A drag chain brings cables to the gantry's moving head. It needs a track on top of the bridge to lie and roll on.

Take x from the left carriage's middle and y rearward from the middle of the bridge's upright plate. The top of the bridge is flat from y −57 to 6. It has M3 threads at y 0, x 15 to 735 every 180. The chain is 50 wide, centred on y −22. Its fixed bracket fills x −61 to −16 and is held by M4 at x −51, y −34 and −10, with no access from below once the tray is on. From there the chain lies flat to about x 740 at most, and its loop reaches about 795.

It must not wander off at the back. The cables come up behind the bridge at the left end, x below −10, and turn into the bracket. Chain and cables weigh under 1 kg. 200 a year.

The track is one L of 3.04 mm 5052-H32 sheet, laser-cut, bent once and anodised. It is 846 mm long, from just left of the bracket to x 782, so the chain always lies down on metal.

The floor is 66 mm wide, 6 mm beyond the chain in front. A 16 mm lip stands at the back, 7 mm from the chain, and keeps it from wandering off. At the left end the lip and 10 mm of the floor are cut away up to x −10, so the cables can turn into the bracket without crossing an edge.

The chain runs over the M3 screws, so those five holes are countersunk. The bracket can't be reached from below, so its two 4 mm holes are for self-clinching M4 studs, pressed in before the tray is fitted. The bridge supports the floor along nearly its whole length, so the sheet needs no further stiffening.

CAD program (CadQuery, mm):

```python
"""Y chain tray. x is as in the brief; y = 0 is the back of the lip, 12.89 behind the middle of the bridge's upright plate; z = 0 is the top of the bridge."""

import cadquery as cq

PLATE = 12.7
CAP = 4.76
SHEET = 3.04
BEND, CORNER = 4, 2  # trays and brackets: inside radius of a bend; radius of a corner
CARRIAGE = 126
X_LENGTH = 860
X_AT = 300
BEAM_SETBACK = 15
X_REAR = CAP + X_LENGTH
SADDLE_Y = X_REAR - X_AT
BEAM_Y = SADDLE_Y - CARRIAGE / 2 + BEAM_SETBACK
CHAIN_SCREWS = (35, 12)
Y_CHAIN_Y = 501
Y_CHAIN_FIXED = -16
LEFT, RIGHT, FRONT, BACK, HIGH = -64, 782, 470, 536, 16
LIP_FROM, NOTCH = -10, 10
SCREWS = range(15, 736, 180)
CLEARANCE, COUNTERSINK = 3.4, 6.8  # M3
STUD_HOLE = 4  # self-clinching M4 studs

leg = FRONT - BACK
heel = BEND + SHEET
beam_plate = [(x, BEAM_Y + PLATE / 2 - BACK) for x in SCREWS]
chain = [(Y_CHAIN_FIXED - CHAIN_SCREWS[0], Y_CHAIN_Y - BACK + k * CHAIN_SCREWS[1]) for k in (-1, 1)]

# Bent sheet with its heel at the origin.
part = (
    cq.Workplane("YZ")
    .workplane(offset=LEFT)
    .moveTo(leg, 0)
    .lineTo(-heel, 0)
    .tangentArcPoint((0, heel), relative=False)
    .lineTo(0, HIGH)
    .lineTo(-SHEET, HIGH)
    .lineTo(-SHEET, heel)
    .tangentArcPoint((-heel, SHEET), relative=False)
    .lineTo(leg, SHEET)
    .close()
    .extrude(RIGHT - LEFT)
)

# the cables pass here
part = part.cut(
    cq.Workplane("XY")
    .box(LIP_FROM - LEFT, NOTCH, HIGH, centered=False)
    .translate((LEFT, -NOTCH, 0))
)

# sheet corners
part = (
    part.edges()
    .filter(lambda e: e.geomType() == "LINE" and abs(e.Length() - SHEET) < 0.001)
    .fillet(CORNER)
)

top = cq.Workplane("XY", origin=(0, 0, SHEET))
part = part.copyWorkplane(top).pushPoints(beam_plate).cskHole(CLEARANCE, COUNTERSINK, 90)
part = part.copyWorkplane(top).pushPoints(chain).hole(STUD_HOLE)

result = part
```
